- Outer journal of a hoist's rope drum. The drum sits on its gearbox's output shaft; this part carries the free end and turns the position encoder.
- Datum: the drum hub's outer face, z = 0, z outward.
- Hub: 58 mm across, bore 20 mm, with four M6 threads on a 43 mm circle. The gearbox shaft ends at z −4.
- Bearing 6003 (17 × 35 × 10) at z 21 to 31, free to slide 1 mm in the end plate. The plate spans z 22 to 34; its opening is 29 mm.
- Encoder ring: bore 15 mm, 10 mm wide, from z 36.
- Load: at most the rope's peak pull, 1,260 N, across the bearing. The gearbox drives the drum directly, so no torque passes here.
- Up to 90 rpm, dry, indoors. 300 a year.

With no torque to carry, the journal can be a flanged stub screwed to the hub, so the drum itself needs no long nose. It is turned from C45, with all journals in one chucking so that bearing and encoder run true to each other.

A 3 mm spigot centres it in the hub's bore, 1 mm clear of the gearbox shaft. The 58 mm flange matches the hub and is 8 mm thick, with four 6.6 mm holes.

A 22 mm collar sets the bearing's shoulder at z 21. At its root the full rope pull gives 1,260 × 18 / 1,045 = 22 MPa. The bearing seat is 17.01 mm, a light press, because the outer ring is the one that slides. Beyond z 36 the shaft drops to 15 mm for the encoder and runs on to z 69.

CAD program (FreeCAD, mm):

```python
"""Drum shaft. Here z runs outward from the middle of the hoist's body: the brief's datum, the hub's outer face, is at z = 86 (DRUM_END)."""

import math
import FreeCAD as App
import Part
from FreeCAD import Vector

CLEAR = {3: 3.4, 4: 4.5, 5: 5.5, 6: 6.6, 8: 9, 10: 11, 12: 13.5, 16: 18}
DRUM_BEARING = (17, 35, 10)
LEAD_IN = 0.5
TIGHT = 0.01
BODY_L = 216
OUTPUT_D = 20
DRUM_HUB = 58
DRUM_END = 86
DRUM_PCD = 43
STUB_FLANGE, STUB_D, STUB_END = 8, 15, 155
DRUM_FLOAT = 1  # the reducer locates the drum, and the end plate's bearing slides


def polar(r, angle):
    return r * math.cos(math.radians(angle)), r * math.sin(math.radians(angle))


def bolt_circle(d, count, start=45):
    return [polar(d / 2, start + 360 * k / count) for k in range(count)]


def section(corners):
    """Half the section of a turned piece, as (radius, z); a third number chamfers that corner."""
    points = []
    for before, corner, after in zip([corners[-1], *corners], corners, [*corners[1:], corners[0]]):
        here = Vector(corner[0], 0, corner[1])
        if len(corner) > 2:
            for p in (before, after):
                points.append(here + (Vector(p[0], 0, p[1]) - here).normalize() * corner[2])
        else:
            points.append(here)
    return Part.Face(Part.makePolygon(points + [points[0]]))


DRUM_HOLES = bolt_circle(DRUM_PCD, 4)

seat, shoulder, face, step = (DRUM_BEARING[0] + TIGHT) / 2, BODY_L / 2 - DRUM_FLOAT, DRUM_END + STUB_FLANGE, BODY_L / 2 + DRUM_BEARING[2] + 4
shaft = section([(0, DRUM_END - 3), (OUTPUT_D / 2 - 0.02, DRUM_END - 3, LEAD_IN), (OUTPUT_D / 2 - 0.02, DRUM_END), (DRUM_HUB / 2, DRUM_END), (DRUM_HUB / 2, face, LEAD_IN),
                 (seat + 2.5, face), (seat + 2.5, shoulder), (seat, shoulder), (seat, step, LEAD_IN), (STUB_D / 2, step),
                 (STUB_D / 2, STUB_END, 1), (0, STUB_END)]).revolve(Vector(0, 0, 0), Vector(0, 0, 1), 360)
for x, y in DRUM_HOLES:
    shaft = shaft.cut(Part.makeCylinder(CLEAR[6] / 2, STUB_FLANGE, Vector(x, y, DRUM_END)))

result = shaft
Part.show(result)
```
